A sliding horizontal arm carries a robot's vertical axis out over a mould. Distances run back from its front face, and sideways from its centreline, left positive. Two rails 1,980 mm long lie beneath it, from 57 mm. At full reach the front bearings are 1,240 mm back, and 0.9 kN hangs 60 mm ahead of the face. A gripper 1.6 m below should move less than 1 mm from the arm's bending.

These units sit on top:
- chain end: M5 at 925 and 945, ±33
- card: M3 at 711 and 833, ±37; its cover: M4 at 717 and 827, ±60
- regulator: M5 at 622, -60 and 592, 4
- valves: M5 at 478 and 546, -15
- cable clamp: M5 at 377, 15 and 55
- earth: M6 at 862, -22

Forty are needed yearly.

Stiffness decides this piece. A closed steel section resists bending and twist, takes welded rail pads and comes ready-made, so I saw it from square tube in S235.

With 150 x 150 x 5 mm, the second moment is about 10 million mm⁴. A load of 0.9 kN at 1.3 m tilts the front by 0.00036 rad, or 0.6 mm at the gripper. A 100 x 100 x 5 mm tube would give 2 mm. Stress is only about 9 MPa.

The length of 2,053 mm supports the rails to their ends, with 16 mm to spare at the back. The top has 134 mm of flat between its 8 mm corners, enough for the cover's screws at ±60 mm. All the threads go straight into the 5 mm wall, since nobody can reach a nut inside. They are drilled and tapped in one jig, because all of them lie in the same face.

The model, in FreeCAD:

```python
"""Arm tube. Its front face lies at x = 407, so a place's distance back from there is 407 - x; y points left, and z up from the tube's axis."""

import FreeCAD as App
import Part
from FreeCAD import Vector

SIDES = (-1, 1)
TUBE = 150
ARM_WALL = 5
TUBE_R = 8
LANE = 14
ARM_TAIL, ARM_NOSE = -1646, 407
ARM_CLAMP_AT, ARM_EARTH = (30, 35), (-455, -22)
BOX_X = -365
COVER_SCREWS = [(i * 55, j * 60) for i in SIDES for j in SIDES]
CARD_SCREWS = [(i * 61, j * 37) for i in SIDES for j in SIDES]
REGULATOR_AT, REGULATOR_SCREWS = (-200, -28), [(j * 15, j * 32) for j in SIDES]
VALVES_AT, VALVE_SCREWS = (-105, -15), [(i * 34, 0) for i in SIDES]
CHAIN_END_SCREWS = (32, 52)
CROSS_CHAIN_WIDTH = 110
CROSS_CHAIN_START = -140
CROSS_CHAIN_REACH = 430


def flat(points, z=0, offset=(0, 0)):
    return [Vector(x + offset[0], y + offset[1], z) for x, y in points]


def drill(points, way, d, depth):
    """Cutters for holes from the points along `way`, running 1 past both ends."""
    return [Part.makeCylinder(d / 2, depth + 2, p - way, way) for p in points]


def rounded_bar(size, radius):
    bar = Part.makeBox(ARM_NOSE - ARM_TAIL, size, size, Vector(ARM_TAIL, -size / 2, -size / 2))
    return bar.makeFillet(radius, [e for e in bar.Edges if e.BoundBox.XLength > 1])


def clamp_holes(lanes):
    """The clamp's screws, in a row across the arm."""
    return [(0, i * (lanes * LANE / 2 + 6)) for i in SIDES]


def chain_end_holes():
    return [(x, j * (CROSS_CHAIN_WIDTH / 2 - 22)) for x in CHAIN_END_SCREWS for j in SIDES]


def make_arm_tube():
    top = TUBE / 2
    down = Vector(0, 0, -1)
    tube = rounded_bar(TUBE, TUBE_R).cut(rounded_bar(TUBE - 2 * ARM_WALL, TUBE_R - ARM_WALL))
    chain_end = (CROSS_CHAIN_START - CROSS_CHAIN_REACH, 0)
    holes = drill(flat(chain_end_holes(), top, chain_end), down, 5, ARM_WALL)
    holes += drill(flat(CARD_SCREWS, top, (BOX_X, 0)), down, 3, ARM_WALL)
    holes += drill(flat(COVER_SCREWS, top, (BOX_X, 0)), down, 4, ARM_WALL)
    holes += drill(flat(REGULATOR_SCREWS, top, REGULATOR_AT) + flat(VALVE_SCREWS, top, VALVES_AT), down, 5, ARM_WALL)
    holes += drill(flat(clamp_holes(2), top, ARM_CLAMP_AT), down, 5, ARM_WALL)
    holes += drill(flat([ARM_EARTH], top), down, 6, ARM_WALL)
    return tube.cut(Part.makeCompound(holes))


result = make_arm_tube()
Part.show(result)
```
